Design the upper head of a toy spider robot, 60,000 a year. Children drop it and press on it. Datum: x forward, y left, z above the floor.

- Chin below: rim at z = 27 through corners (73, ±4.5), (68.5, ±16), (57.3, ±22.6), (32, ±20.1), radii 3, 13, 17, 0. A locating lip about 1.8 mm inside it rises 1.5 mm for x = 48 to 62.
- Body behind: an arch from x = 33.3, 42.6 mm wide at z = 27, top at z = 57.9.
- Circuit board: top at z = 34, to be held down at (42.5, ±14), where it has 2.5 mm holes open to a screwdriver from below. There it lies on two posts of the chin, whose 1.6 mm shelves carry the screws' heads.
- Push button at (48.2, 0): 3.4 mm stem, 5.6 mm shoulder at z = 47.6, travel 1.5 mm down. It must stay captive.
- Eye unit from inside: cap radius 18.9 about (47.5, 0, 33), with two large and two small eyes showing. Its pegs end 0.25 mm above the board, so that a finger cannot push it in.
- Two fangs, 7.6 mm square, leave the front at y = ±7.8, z = 27.5.

A thin, tough shell with many openings suits moulded ABS, here with 1.6 mm walls. The dome has a 20.5 mm outer radius, so the eye unit's 18.9 mm cap fits its inside exactly. The eye openings are 0.04 mm a side smaller than the eyes and grip them.

The fangs cross the joint with the chin. Their openings are notches in the lower edge, so the core forms them without side action.

Two bosses hang down to z = 34 and clamp the board. Their 1.8 mm pilots take thread-forming screws from below, and the same screws hold the head.

The button's hole is about 4.1 mm wide and starts at z = 48. The 5.6 mm shoulder cannot pass, yet 0.4 mm of clearance means that the head never holds the switch down. A 10 mm scoop gives the finger room.

The rear collar stands in the body's arch with 0.25 mm of play. Crest, ears and cheek pips are styling. Solid ears 4.2 mm thick at the root, against walls of 1.6 mm, would sink and slow the moulding. So each ear is 2 mm thick at the root, from x = 41.6 to 43.6 at z = 27, with 1° of draft on each face; that leaves 1.3 mm at its top, z = 47.5.

CAD program (CadQuery, mm):

```python
"""Head."""

import math
import cadquery as cq

WALL = 1.6
DRAFT = 1
PLAY = 0.25  # running clearance between mouldings
GRIP = 0.04
SEAM = 27  # the head's lower edge meets the chin here
BODY_SEAM = [(40, SEAM), (39.2, 29.5), (29.6, 29.5), (28.6, SEAM), (-21.6, SEAM), (-22.6, 30), (-33.5, 30), (-38.2, 26), (-42.5, 27.8), (-44.8, 26.6), (-92, 43)]
DOME_AT, DOME_R = (47.5, 0, 33), 20.5
BAND = [(73, 4.5, 3), (68.5, 16, 13), (57.3, 22.6, 17), (32, 20.1, 0)]
BAND_TOP = ((40, 38.5), (73, 34))
COLLAR = [(21.3, 20, 0), (20.3, 48, 14), (9.7, 57.7, 2)]  # y, z
COLLAR_X = (33.6, 45.5)
EAR = [(16, 20, 0), (25.3, 20, 0), (24.6, 41, 9), (20.5, 47.5, 0.6), (16, 47.5, 0)]
EAR_X = (41.6, 43.6)  # at the seam; near the walls' thickness, against sink
CREST = [(63.2, 3.7, 3.5), (52, 4.4, 20), (43, 7.6, 0)]
CREST_HIGH = 0.8
CREST_PANELS = [(52.4, 2.8, 7.4), (56, 2.6, 6.2), (59.3, 2.4, 5.6)]  # x, length, width
NOSE = [(6.4, 30, 0), (5.2, 39, 7), (0, 44.4, 1.5)]
NOSE_PLAN = [(71.8, 2.6, 2.5), (65, 7.6, 0), (58, 7.6, 0)]
NOSE_LEAN = 11
HOOD = [(5.4, 20, 0), (5, 31.5, 2), (2.2, 34.7, 2.5)]
HOOD_OUT = 0.5
EYES = [[(45.6, 11, 2.6), (53.8, 4.8, 2.4), (58.2, 9, 2.4), (50.6, 16.8, 3)],
        [(56.6, 11.6, 1.5), (63, 5.8, 1.2), (65, 7.7, 1.1), (59.7, 14.3, 1.6)]]
EYE_SILL = 39.7  # a land under each small eye in place of a feather edge
PIPS = [(49, 22), (57.2, 21.5), (64.3, 18.4)]
PIP_D = 3.8
FANG = [(66.8, 7.8, 27.5, 7.6), (72, 7.8, 27.5, 7.4), (77.8, 6.8, 27, 4)]  # sections: x, y, z, size
BUTTON_X = 48.2
BUTTON_D = 3.4
SCOOP_D = 10
BELLY = 16
PILOT = 1.8
BOSS_D = 4.4
HEAD_POSTS = [(42.5, 14), (42.5, -14)]
BOARD_Z, BOARD_T = 32.4, 1.6
BUTTON_STOP = 48
BUTTON_PLAY = 0.7


def slope(degrees):
    return math.tan(math.radians(degrees))


def both_sides(half):
    """A whole outline from its left half, front to rear."""
    return half + [(x, -y, r) for x, y, r in reversed(half) if y]


def other_side(corners):
    return [(x, -y, r) for x, y, r in reversed(corners)]


def arch(half):
    """A whole (y, z) outline from its half on the +y side, bottom to top."""
    return half + [(-y, z, r) for y, z, r in reversed(half) if y]


def rectangle(x0, x1, y0, y1, r=0):
    return [(x0, y0, r), (x1, y0, r), (x1, y1, r), (x0, y1, r)]


def closed(sketch, arcs):
    """A wire from arcs (start, middle, end), or sharp corners, joined by straight lines."""
    sketch = sketch.moveTo(arcs[0][0].x, arcs[0][0].y)
    for k, arc in enumerate(arcs):
        if k:
            sketch = sketch.lineTo(arc[0].x, arc[0].y)
        if len(arc) == 3:
            sketch = sketch.threePointArc(arc[1], arc[2])
    return sketch.close().val()


def rounded(sketch, corners, inset=0):
    """A polygon with rounded corners, moved inward by inset."""
    points, arcs = [cq.Vector(x, y) for x, y, _ in corners], []
    for k, (_, _, r) in enumerate(corners):
        into = (points[k] - points[k - 1]).normalized()
        out = (points[(k + 1) % len(points)] - points[k]).normalized()
        turn = math.atan2(into.cross(out).z, into.dot(out))
        inward = cq.Vector(0, 0, 1).cross(into + out).normalized()
        corner = points[k] + inward * (inset / math.cos(turn / 2))
        if not r:
            arcs.append([corner])
            continue
        r = max(r - inset * math.copysign(1, turn), 0.2)
        reach, rise = r * abs(math.tan(turn / 2)), r / math.cos(turn / 2) - r
        arcs.append([corner - into * reach, corner + inward * math.copysign(rise, turn), corner + out * reach])
    return closed(sketch, arcs)


def belt(sketch, circles, inset=0):
    """The outline of a belt round circles."""
    circles = [(cq.Vector(x, y), r - inset) for x, y, r in circles]
    normals = [math.atan2((b - a).y, (b - a).x) - math.acos((r - s) / (b - a).Length)
               for (a, r), (b, s) in zip(circles, circles[1:] + circles[:1])]
    arcs = []
    for k, (centre, r) in enumerate(circles):
        sweep = (normals[k] - normals[k - 1]) % math.tau
        angles = [normals[k - 1] + sweep * t for t in (0, 0.5, 1)]
        arcs.append([centre + cq.Vector(math.cos(a), math.sin(a)) * r for a in angles])
    return closed(sketch, arcs)


def drafted(sizes, z0, z1, inset=0, draft=DRAFT, plane="XY", outline=rounded):
    """A prism of that outline at z0, narrowing toward z1 by its draft."""
    ends = [(z0, inset), (z1, inset + abs(z1 - z0) * slope(draft))]
    wires = [outline(cq.Workplane(plane).workplane(offset=z), sizes, i) for z, i in ends]
    return cq.Workplane(obj=cq.Solid.makeLoft(wires, True))


def boss(x, y, d, z0, z1, draft):
    """A round feature of diameter d at z0, narrowing toward z1."""
    high = abs(z1 - z0)
    cone = cq.Solid.makeCone(d / 2, d / 2 - high * slope(draft), high, cq.Vector(x, y, z0), cq.Vector(0, 0, math.copysign(1, z1 - z0)))
    return cq.Workplane(obj=cone)


def ball(centre, r):
    """A sphere whose seam and poles lie below and beside it."""
    return cq.Workplane(cq.Plane(centre, (0, 0, -1), (0, 1, 0))).sphere(r)


def dome(below):
    return ball(DOME_AT, DOME_R - below)


def neck():
    """The arch in the body's front that the head's collar stands in."""
    return drafted(arch(COLLAR), COLLAR_X[0] - 0.3, COLLAR_X[1], -PLAY, 0, "YZ")


def under_seam():
    """All that lies below the seam between the spider's upper and lower parts."""
    (x0, z0), (x1, z1) = BODY_SEAM[-2:]
    far = (2 * x1 - x0, 2 * z1 - z0)
    corners = [(far[0], -40), (130, -40), (130, SEAM), *BODY_SEAM[:-1], far]
    above = cq.Workplane("XY", origin=(0, 0, SEAM)).box(200, 200, 60, centered=(True, True, False))
    return drafted([(x, z, 0) for x, z in corners], -80, 80, draft=0, plane="XZ").cut(neck().intersect(above))


def across(corners, x0, x1, depth=0, lean=2):
    """A (y, z) outline drawn along the body, with drafted end faces."""
    ends = drafted(rectangle(x0, x1, -40, 40), BELLY, 70, -(SEAM - BELLY) * slope(lean), lean)
    return drafted(corners, x0 - 2, x1 + 2, depth, 0, "YZ").intersect(ends)


def head_skin(depth):
    """Dome, collar and cheek band; outside also the crest, ears, nose and pips."""
    (x0, z0), (x1, z1) = BAND_TOP
    band_top = cq.Plane((x0, 0, z0 - depth), (0, 1, 0), (z0 - z1, 0, x1 - x0))
    skin = drafted(both_sides(BAND), SEAM - 3, 45, depth - 3 * slope(2), 2)
    skin = skin.cut(cq.Workplane(band_top).rect(200, 200).extrude(60))
    if not depth:
        skin = skin.faces(">Z").edges("not <X").chamfer(1.2).mirror("XZ")
    skin = skin.union(dome(depth).intersect(drafted(rectangle(COLLAR_X[1] - 3.5, 80, -30, 30), DOME_AT[2], 60, draft=0)))
    collar = across(arch(COLLAR), COLLAR_X[0] - 4, COLLAR_X[1] - depth, depth, 1)
    if depth:
        return skin.union(collar)

    skin = skin.union(collar.faces(">X").edges("not <Z").fillet(0.9))
    skin = skin.union(dome(-CREST_HIGH).intersect(drafted(both_sides(CREST), 42, 60)))
    skin = skin.union(across(arch(NOSE), 58, 76).intersect(drafted(both_sides(NOSE_PLAN), 32, 45, draft=NOSE_LEAN)))
    for side, ear in ((1, EAR), (-1, [(-y, z, r) for y, z, r in reversed(EAR)])):
        skin = skin.union(across(ear, *EAR_X, lean=DRAFT))
        hood = across(arch(HOOD), 62, 76).translate((0, side * FANG[0][1], 0))
        skin = skin.union(hood.intersect(drafted(both_sides(BAND), SEAM - 1, 36, -HOOD_OUT, 2)))
    for x, y in PIPS:
        for side in (1, -1):
            skin = skin.union(pip(2.2).translate((x, side * y, SEAM)))
    return skin.cut(drafted(rectangle(0, COLLAR_X[0], -40, 40), SEAM - 8, 70, draft=-0.5))


def pip(high):
    """One half of a round-ended pip on the cheek."""
    return boss(0, 0, PIP_D, 0, high, DRAFT).faces(">Z").edges().fillet(1.3)


def hanging_boss(x, y, z, top):
    """A screw boss that hangs down to z."""
    return boss(x, y, BOSS_D + 2 * (top - z) * slope(0.5), top, z, 0.5)


def pilot_pin(x, y, z0, z1):
    """The form of a cored hole for a thread-forming screw, with a lead-in at z0."""
    lead_in = boss(x, y, PILOT + 0.6, z0, z0 + math.copysign(0.3, z1 - z0), 45)
    return boss(x, y, PILOT, z0, z1, 0.5).union(lead_in)


def eye_cones(inset):
    return [drafted(sizes, DOME_AT[2] - 3, 58, inset - 0.2, 0.7) for eye in EYES for sizes in (eye, other_side(eye))]


def fang_notches():
    """Openings for the fangs, half in the head and half in the chin."""
    x, y, z, size = FANG[0]
    low, high = z - size / 2 - 0.1, z + size / 2 + 0.1
    half = [(size / 2 + 0.05, low, 2.1), (size / 2 + 0.2, SEAM, 0), (size / 2 + 0.05, high, 2.1)]
    return [drafted([(side * y + a, c, r) for a, c, r in arch(half)], x, x + 9, draft=0, plane="YZ") for side in (1, -1)]


def make_head():
    scoop = DOME_AT[2] + DOME_R + CREST_HIGH + 0.2

    room = head_skin(WALL)
    room = room.union(drafted([(63, 0, 1.8), (67, 0, 1.5)], SEAM + 3, 40.5, draft=2, outline=belt))  # cores out the nose
    for x, y in HEAD_POSTS:
        room = room.cut(hanging_boss(x, y, BOARD_Z + BOARD_T, 60))
    room = room.cut(boss(BUTTON_X, 0, BUTTON_D + 3.2, 58, BUTTON_STOP, DRAFT))
    room = room.cut(boss(BUTTON_X, 0, SCOOP_D + 2 * WALL, 60, scoop - WALL, 2))

    head = head_skin(0).cut(room).cut(under_seam())
    for cone in eye_cones(GRIP):
        head = head.cut(cone)
    for side, eye in ((1, EYES[1]), (-1, other_side(EYES[1]))):
        head = head.cut(drafted(eye, EYE_SILL, 50, 0.25, -0.7).translate((1.1, side, 0)))
    for notch in fang_notches():
        head = head.cut(notch)
    for x, length, width in CREST_PANELS:
        panel = drafted(rectangle(x - length / 2, x + length / 2, -width / 2, width / 2, 0.5), 56, 46)
        head = head.cut(panel.cut(dome(0.5 - CREST_HIGH)))
    button = boss(BUTTON_X, 0, SCOOP_D, 60, scoop, 2)
    button = button.union(boss(BUTTON_X, 0, BUTTON_D + BUTTON_PLAY, BUTTON_STOP, 60, 0.5))
    button = button.union(boss(BUTTON_X, 0, BUTTON_D + BUTTON_PLAY + 0.6, BUTTON_STOP, BUTTON_STOP + 0.3, 45))
    head = head.cut(button)
    for x, y in HEAD_POSTS:
        head = head.cut(pilot_pin(x, y, BOARD_Z + BOARD_T, 49))
    return head


result = make_head()
```
